A hand-aimed jet for an air shower swivels 25° in every direction and stays put. Taking the swivel centre as datum, with the jet pointing forward: the ball bears on the edge of a 65.8 mm hole 12 mm in front, and is pressed there by an O-ring of 65 x 4 mm whose plane lies 11.6 mm behind. The chamber wall is 39 mm in front, and fingers must be able to reach the spout. Each jet delivers 1.06 m³/min at 25 m/s. The air is filtered, so nothing may flake or rust, and the jet is wiped with 70% isopropanol. The shop makes 3,600 a year and has no press tools for that number.

The seat fixes the sphere: √(32.9² + 12²) = 35 mm radius. The flow fixes the bore: 0.0177 m³/s at 25 m/s needs 707 mm², a 30 mm hole.

I spin it from 1 mm stainless 304 and polish it, so the O-ring runs on a smooth surface. The inlet is 45 mm wide, and the split mandrel comes out through it. Its edge lies 40° from the axis. At full tilt that becomes 65°, still short of the O-ring's line at 71°, so the seal never runs off the ball.

The spout tapers to 38 mm and leaves the sphere 44° from the axis. At 25° of tilt its root meets the edge of the hole, at 70°, and this is the end stop. The tip stands 43 mm from the centre, 4 mm proud of the wall. It turns in to the bore with a 3 mm outer radius, which is kind to fingers.

The model, in CadQuery:

```python
"""Nozzle ball."""

import math
import cadquery as cq

SHEET = 1
BALL_D = 70
JET_D = 30
SPOUT_D = 38
SPOUT_L = 43
SPOUT_ROOT = 44
BALL_INLET = 45
SPUN_R, TIGHT_SPUN_R = 3, 2  # corners of spun pieces

r = BALL_D / 2
root = cq.Vector(r * math.sin(math.radians(SPOUT_ROOT)), r * math.cos(math.radians(SPOUT_ROOT)))
tip = cq.Vector(SPOUT_D / 2, SPOUT_L)
lean = (root.x - tip.x) / (tip.y - root.y)
mouth = cq.Vector(BALL_INLET / 2, -math.sqrt(r**2 - (BALL_INLET / 2) ** 2))


def spun(less):
    """The filled ball and spout, with its skin moved in by less."""
    side = tip.x - less * math.hypot(1, lean)
    outline = (
        cq.Sketch()
        .circle(r - less)
        .polygon([
            (0, 0),
            (side + lean * SPOUT_L, 0),
            (side + lean * less, SPOUT_L - less),
            (0, SPOUT_L - less),
            (0, 0),
        ])
        .polygon([(0, -2 * r), (0, 2 * r), (-2 * r, 2 * r), (-2 * r, -2 * r), (0, -2 * r)], mode="s")
        .clean()
        .reset()
        .vertices(cq.selectors.NearestToPointSelector(tip.toTuple()))
        .fillet(SPUN_R - less)
        .reset()
        .vertices(cq.selectors.NearestToPointSelector(root.toTuple()))
        .fillet(TIGHT_SPUN_R + less)
        .reset()
    )
    return cq.Workplane("XZ").placeSketch(outline).revolve(360, (0, 0, 0), (0, 1, 0))


jet = cq.Workplane("XY").circle(JET_D / 2).extrude(BALL_D, both=True)
inlet = (
    cq.Workplane("XZ")
    .polyline([(0, 0), (0, 2 * mouth.y), (2 * mouth.x, 2 * mouth.y)])
    .close()
    .revolve(360, (0, 0, 0), (0, 1, 0))
)

result = spun(0).cut(spun(SHEET)).cut(jet).cut(inlet)
```
